The dispensing arm of a heated bench instrument is an open steel channel, 60.2 mm wide inside, and needs a cross-piece that carries its plastic cover and perhaps, later, a magnifier. From a datum on the centreline, level with the channel's side holes, M4 screws enter through each side wall 13 mm in front and 13 mm behind; three more come down onto a seat 14 mm higher, two of them 27 mm behind and 14 mm to each side, one 27 mm in front on the centreline, and reach 5 mm below that seat, while an 8 mm wax tube runs lengthwise with its axis 3.5 mm below the datum. No magnifier has been chosen, so its load is open; the space is warm, no spanner fits inside the channel, and 2,000 pieces are needed a year.

Every screw comes from outside and no spanner fits behind it, so this piece must bring its own threads. Sheet of 1.9 mm holds only 1.9 / 0.7 = 2.7 turns of M4, so seven 5.4 mm holes take clinch nuts: two in each leg and three in the roof.

It is a U of galvanised steel, laser-cut and bent twice, 80 mm long and 21 mm high. At 60.2 mm outside it would fill the channel and leave no play for paint or for bends that are 0.2 mm out, so some pieces would jam. It is therefore 59.6 mm wide; the side screws pull each wall inwards by only (60.2 - 59.6) / 2 = 0.3 mm.

The roof is the cover's seat. Its three points span 54 mm lengthwise and 28 mm across, which gives a magnifier's tipping moment a lever to act on. The U is open below, for the wax tube: the ends of the upper screws stay 14 - 5 + 3.5 - 4 = 8.5 mm above it. The magnifier's load remains to be tested.

CAD program (OpenSCAD, mm):

```openscad
// Bridge. The brief's datum is at (0, 325, 193) here; y points to the front and z up.

$fn = 96;
eps = 0.01;

FRAME_T = 1.9;
CLINCH_SHANK = 5.4;  // self-clinching nuts, thread 4
BEAM_X = 32;
SIDE_BOLT_Z = 193;
INNER_X = BEAM_X - FRAME_T;  // the channel's inside
PLAY = 0.3;  // at each side, for paint and bends
HALF_WIDTH = INNER_X - PLAY;
BRIDGE_Y = [285, 365];
BRIDGE_BOLT_Y = [312, 338];
COVER_BOLTS = [[-14, 298], [14, 298], [0, 352]];
BLOCK_Z = [180.5, 207];

// An upright outline, centred on x, with its two top corners rounded.
module outline(half_width, bottom, top, r) {
    hull() {
        for (s = [-1, 1])
            translate([s * (half_width - r), top - r])
                circle(r);
        translate([-half_width, bottom])
            square([2 * half_width, top - r - bottom]);
    }
}

// A sheet folded down at both sides; the inside radius of its bends is t.
module folded(half_width, bottom, top, t, start, end) {
    translate([0, end, 0])
        rotate([90, 0, 0])
            linear_extrude(end - start)
                difference() {
                    outline(half_width, bottom, top, 2 * t);
                    outline(half_width - t, bottom - eps, top - t, t);
                }
}

module nut_holes() {
    // through both sides
    for (y = BRIDGE_BOLT_Y)
        translate([0, y, SIDE_BOLT_Z])
            rotate([0, 90, 0])
                cylinder(d = CLINCH_SHANK, h = 2 * (INNER_X + eps), center = true);

    // through the top
    for (p = COVER_BOLTS)
        translate([p[0], p[1], BLOCK_Z[1] - FRAME_T - eps])
            cylinder(d = CLINCH_SHANK, h = FRAME_T + 2 * eps);
}

difference() {
    folded(HALF_WIDTH, SIDE_BOLT_Z - 7, BLOCK_Z[1], FRAME_T, BRIDGE_Y[0], BRIDGE_Y[1]);
    nut_holes();
}
```
